- Takes up the play in a hand-set dovetail slide of anodised aluminium.
- The space for it: between the fixed dovetail's flank and the slider's parallel wall, both at 60°, 5.3 apart measured across the slide, 8.5 deep and 79 long.
- Three M4 screws push it straight across, 4.5 from the open side of that space, at 16, 41.5 and 67 from the lower end.
- It travels with the slider and must not creep out of the end.
- The slide holds 2.3 N·m of tipping, or up to 13 N·m if it is set too low, and is wound by hand a few times a day.
- Dry indoor room, little oil.
- 120 a year.

Brass C360 runs well against anodised aluminium with little oil, and it wears before the dovetail does. No stock strip has this section, and 120 gibs take under 10 m a year, too little to have one drawn. So 15 × 5 mm flat bar is milled to thickness and bevelled on both edges, then sawn to 79 mm and drilled in a jig.

The section is 5 mm across the slide, which leaves 0.3 mm to adjust, and 8.1 mm deep, so it touches neither floor nor flat and can only press on the flank. The 60° flank turns the screws' sideways push into a pull that seats the slider on its flats.

Three round pockets, 4.2 mm in diameter and 1.5 mm deep at the centre, take the screws' points. They carry the gib along with the slider and keep it from creeping out. At the thinnest spot under a pocket, about 2 mm of brass stays.

The model, in CadQuery:

```python
"""Gib, as it sits in the slide: z runs up from its lower end, x across from the dovetail's middle, and the open side of its space is at y = -12."""

import math
import cadquery as cq

STAGE_T = 12
DOVE_W, DOVE_H, DOVE_ANGLE, GIB_T = 30, 8, 60, 5
SLIDER_L = 79
GIB_SCREWS = [(-STAGE_T - 4.5, 41.5 + k * 25.5) for k in (-1, 0, 1)]


def flank(y):
    """Half the width of the dovetail at y."""
    return DOVE_W / 2 + (-y - STAGE_T) / math.tan(math.radians(DOVE_ANGLE))


DOVE_TOP, SLIDER_BACK = -STAGE_T - DOVE_H, -STAGE_T  # the slider's back lies on the flats beside the dovetail
SLIDER_FLOOR, FLANK_PLAY = DOVE_TOP - 0.5, 0.02


def gib_section(near, far):
    return [(-flank(y) - FLANK_PLAY - off, y) for y, off in ((near, 0), (far, 0), (far, GIB_T), (near, GIB_T))]


GIB_SECTION = gib_section(SLIDER_BACK - 0.2, SLIDER_FLOOR + 0.2)
GIB_DIMPLE = -flank(GIB_SCREWS[0][0]) - GIB_T + 1.5

gib = cq.Workplane("XY").polyline(GIB_SECTION).close().extrude(SLIDER_L)

# the screws' points sit in these
dimples = (
    cq.Workplane("YZ", origin=(GIB_DIMPLE - 5, 0, 0))
    .pushPoints(GIB_SCREWS)
    .circle(4.2 / 2)
    .extrude(5)
)

result = gib.cut(dimples)
```
